- The upper corner of a thin plastic cover has to be held to a sheet-metal wall. This part bridges the gap.
- Datum: a 5 mm hole in the wall. A second one is 18 mm outboard at the same height. Screws can come through both from behind.
- The cover's fixing is an M4 screw. It meets the inside of the cover 21 mm outboard, 42 mm in front of the wall and 33 mm up. Its axis points outward along (0.64 outboard, 0.51 forward, 0.57 up).
- The cover is taken off for service.
- Room: 33 mm outboard, 45 mm up.
- Load: 100 N down at the cover's screw when someone leans on it.
- Indoors, damp, 5 to 40 °C.
- 60 a year.

The cover's screw is oblique in all three directions. Milling that seat would need an angled set-up, and 60 pieces a year don't pay for a mould. Powder printing in PA12 makes the slanted boss at no extra cost.

The shape is a foot, an arm and a boss. The foot, 34 x 33 x 14 mm, lies on the wall and has two 3.3 mm holes for thread-forming screws. The arm, 14 mm wide and 20 mm high, reaches forward. A 10 mm boss along the screw's axis ends just short of the cover. Its 5 mm hole takes a brass M4 insert, since the cover comes off often and a thread in plastic would wear.

At the arm's root, 100 N x 28 mm on 933 mm³ is 3 MPa, which is little for PA12. The wall screws are loaded harder. They sit only 7 mm above the foot's lower edge, so leaning pulls each with about 300 N. The full 14 mm depth of the foot is there for them to hold in.

The model, in FreeCAD:

```python
"""Right corner block."""

import math
import FreeCAD as App
import Part
from FreeCAD import Vector

RIM_Z = 680
BAY_Y = 285
NOSE_R, NOSE_Z, CROWN_R = 690, 170, 1200  # the cover's nose is a barrel about an axis along x
SHELL = 3
CORNER_X = 180
CORNER_R = 38
TOP_SCREW_Z, TOP_SCREW_ANGLE = 665, 40
CORNER_BLOCK_HOLES = [(176, 630), (194, 630)]


def sin(degrees):
    return math.sin(math.radians(degrees))


def cos(degrees):
    return math.cos(math.radians(degrees))


def block(x, y, z):
    return Part.makeBox(abs(x[1] - x[0]), abs(y[1] - y[0]), abs(z[1] - z[0]), Vector(min(x), min(y), min(z)))


def holes(places, diameter, depth):
    """Round holes that start at each place and run against its z."""
    return [Part.makeCylinder(diameter / 2, depth, point, -way) for point, way in places]


CORNER_START = math.degrees(math.atan(CORNER_X / CROWN_R))
CORNER_CENTRE = (CORNER_X - CORNER_R * sin(CORNER_START), CORNER_X**2 / (2 * CROWN_R) + CORNER_R * cos(CORNER_START))


def on_barrel(x, setback, z, sweep):
    """The place on the nose at x and z where the plan outline lies setback behind its tip and is swept back so many degrees."""
    rise = math.degrees(math.asin((z - NOSE_Z) / (NOSE_R - setback)))
    point = Vector(x, NOSE_R - (NOSE_R - setback) * cos(rise), z)
    way = Vector(sin(sweep), -cos(sweep) * cos(rise), cos(sweep) * sin(rise))
    return point, way


def corner_point(angle, inset=0):
    return CORNER_CENTRE[0] + (CORNER_R - inset) * sin(angle), CORNER_CENTRE[1] - (CORNER_R - inset) * cos(angle)


def top_screw_place(hand):
    x, setback = corner_point(TOP_SCREW_ANGLE)
    return on_barrel(hand * x, setback, TOP_SCREW_Z, hand * TOP_SCREW_ANGLE)


def make_right_corner_block():
    """Carries the cover's screw on the wall. The datum hole is at x = 176, y = 285 (the wall's face), z = 630; x points outboard, -y forward and z up."""
    point, way = top_screw_place(1)
    seat = (point - way * (SHELL + 0.4), way)
    part = block((168, 202), (BAY_Y - 14, BAY_Y), (RIM_Z - 57, RIM_Z - 24))
    part = part.fuse(block((186, 200), (BAY_Y - 38, BAY_Y), (RIM_Z - 40, RIM_Z - 20))).removeSplitter()
    part = part.fuse(holes([seat], 10, 16)).removeSplitter()
    part = part.cut(holes([seat], 5, 9))
    wall_places = [(Vector(x, BAY_Y - 14, z), Vector(0, -1, 0)) for x, z in CORNER_BLOCK_HOLES]
    part = part.cut(holes(wall_places, 3.3, 14))
    return part.removeSplitter()


result = make_right_corner_block()
Part.show(result)
```
